Front half of a tilting camera housing under a drone's nose. Positions count from the tilt axis: x to the craft's left, y aft, z up.
- It joins the rear half on the plane through the axis, with 1.4 mm screws from behind at (−6.5, 5.6) and (6.5, −5.6) in x, z.
- Two fixed trunnions, 5.2 mm thick, enter from the sides. The supports' faces are 23 mm apart.
- A servo inside fills x −6.3 to 9.7, y −3.1 to 9.4, z ±3.1.
- Camera module: 6 × 6 × 2.4 mm, with a lens barrel 5 mm across and 1.1 mm long, looking forward.
- A black film, 18.2 × 8 × 0.5 mm, is stuck on the front round the lens.
- Turning by 90°, the housing must stay within 12 mm of the axis. Falls of 1 m.

Stacking the contents forward from the axis gives the depth: 3.1 mm of servo, 1 mm of air, 2.4 mm of camera and 1.7 mm of front wall put the face at 8.2 mm. The face is 0.6 mm deep in panels, so 1.1 mm of wall remains there and the film lies just below the surface. The corners sweep a radius of 11 mm.

The half is an open cup in moulded ABS. Because it parts on the tilt axis, each trunnion bore is only a half round in the rim, and the mould needs no slide. The bore of 5.4 mm lets the housing turn freely. At 22.4 mm wide it clears each support by 0.3 mm.

A square frame locates the camera behind its lens hole. A rib holds the servo from the front. Both screw bosses run into the wall, on opposite corners of the servo.

CAD program (OpenSCAD, mm):

```openscad
// Camera front.

$fn = 96;

eps = 0.01;
WALL = 1.1;
BOSS_DRAFT = 0.7;
PLAY = 0.2;  // on the diameter of a moulded journal
SMALL_PILOT = 1.1;
SMALL_BOSS = 3.2;
CAMERA_HALF = 11.2;
CAMERA_FACE = 8.2;
CAMERA_HIGH = 8.3;
CAMERA_ROUND = 3;
CAMERA_DRAFT = 3;
LENS_AT = [-4.3, -2.8];
LENS_D = 5;
TRUNNION_D = 5.2;
CAMERA_SCREWS = [[-6.5, 5.6], [6.5, -5.6]];
SERVO = [16, 12.5, 6.2];  // along its shaft, long, thick
FACE_PANELS = [[18.4, 4.2, 4.5, 0], [18.4, 8.2, -2.6, 2]];  // width, height, centre, chamfer of the lower corners

inside = WALL + 0.6 - CAMERA_FACE;

// A box between the given limits.
module block(x, y, z) {
    translate([x[0], y[0], z[0]])
        cube([x[1] - x[0], y[1] - y[0], z[1] - z[0]]);
}

// A drafted housing, hulled from the round posts in its corners, towards the nose.
module housing() {
    rotate([90, 0, 0])
        hull()
            for (x = [-1, 1], y = [-1, 1])
                translate([x * (CAMERA_HALF - CAMERA_ROUND), y * (CAMERA_HIGH - CAMERA_ROUND), 0])
                    children();
}

module skin() {
    slope = tan(CAMERA_DRAFT);
    edge = CAMERA_FACE - 0.6 * cos(CAMERA_DRAFT);  // where the chamfer starts
    r_edge = CAMERA_ROUND - edge * slope;
    r_face = CAMERA_ROUND - CAMERA_FACE * slope - 0.6;
    housing() {
        cylinder(h = edge, r1 = CAMERA_ROUND, r2 = r_edge);
        translate([0, 0, edge])
            cylinder(h = CAMERA_FACE - edge, r1 = r_edge, r2 = r_face);
    }
}

module cavity() {
    slope = tan(CAMERA_DRAFT);
    r = CAMERA_ROUND - WALL;
    housing()
        translate([0, 0, -eps])
            cylinder(h = eps - inside, r1 = r + eps * slope, r2 = r + inside * slope);
}

module panel_outline(wide, high, cut) {
    foot = cut > 0
        ? [[wide / 2 - cut, -high / 2], [wide / 2, cut - high / 2]]
        : [[wide / 2, -high / 2]];
    half = concat(foot, [[wide / 2, high / 2]]);
    offset(r = 1.2) offset(delta = -1.2)
        polygon(concat(half, [for (i = [len(half) - 1 : -1 : 0]) [-half[i][0], half[i][1]]]));
}

module face_panels() {
    rotate([90, 0, 0])
        for (p = FACE_PANELS)
            translate([0, p[2], CAMERA_FACE - 0.6])
                linear_extrude(0.6 + eps)
                    panel_outline(p[0], p[1], p[3]);
}

// Slotted bosses that run into the housing's wall and narrow away from the face.
module screw_bosses() {
    r = (SMALL_BOSS + 0.3) / 2;
    h = 1.2 - inside;
    for (s = CAMERA_SCREWS)
        hull()
            for (out = [0, 3])
                translate([s[0], inside - 0.2, s[1] + sign(s[1]) * out])
                    rotate([-90, 0, 0])
                        cylinder(h = h, r1 = r, r2 = r - h * tan(BOSS_DRAFT));
}

module trunnion_bores() {
    translate([-15, 0, 0])
        rotate([0, 90, 0])
            cylinder(h = 30, d = TRUNNION_D + PLAY);
}

module camera_front() {
    x = LENS_AT[0];
    z = LENS_AT[1];
    thick = SERVO[2];
    difference() {
        skin();
        // screw bosses, the frame of the camera module and the servo's rest
        difference() {
            cavity();
            screw_bosses();
            block([x - 5.7, x + 4.3], [inside - 0.2, inside + 2], [z - 4.4, z + 4.3]);
            block([5, 6.2], [inside - 0.2, -thick / 2], [-thick / 2, thick / 2]);
        }
        face_panels();
        // camera module and its lens
        block([x - 3.1, x + 3.1], [inside, eps], [z - 3.1, z + 3.1]);
        translate([x, inside + eps, z])
            rotate([90, 0, 0])
                cylinder(h = 10 + inside + eps, d = LENS_D + 0.2);
        trunnion_bores();
        // screw pilots
        for (s = CAMERA_SCREWS)
            translate([s[0], eps, s[1]])
                rotate([90, 0, 0])
                    cylinder(h = 5 + eps, d = SMALL_PILOT);
    }
}

camera_front();
```
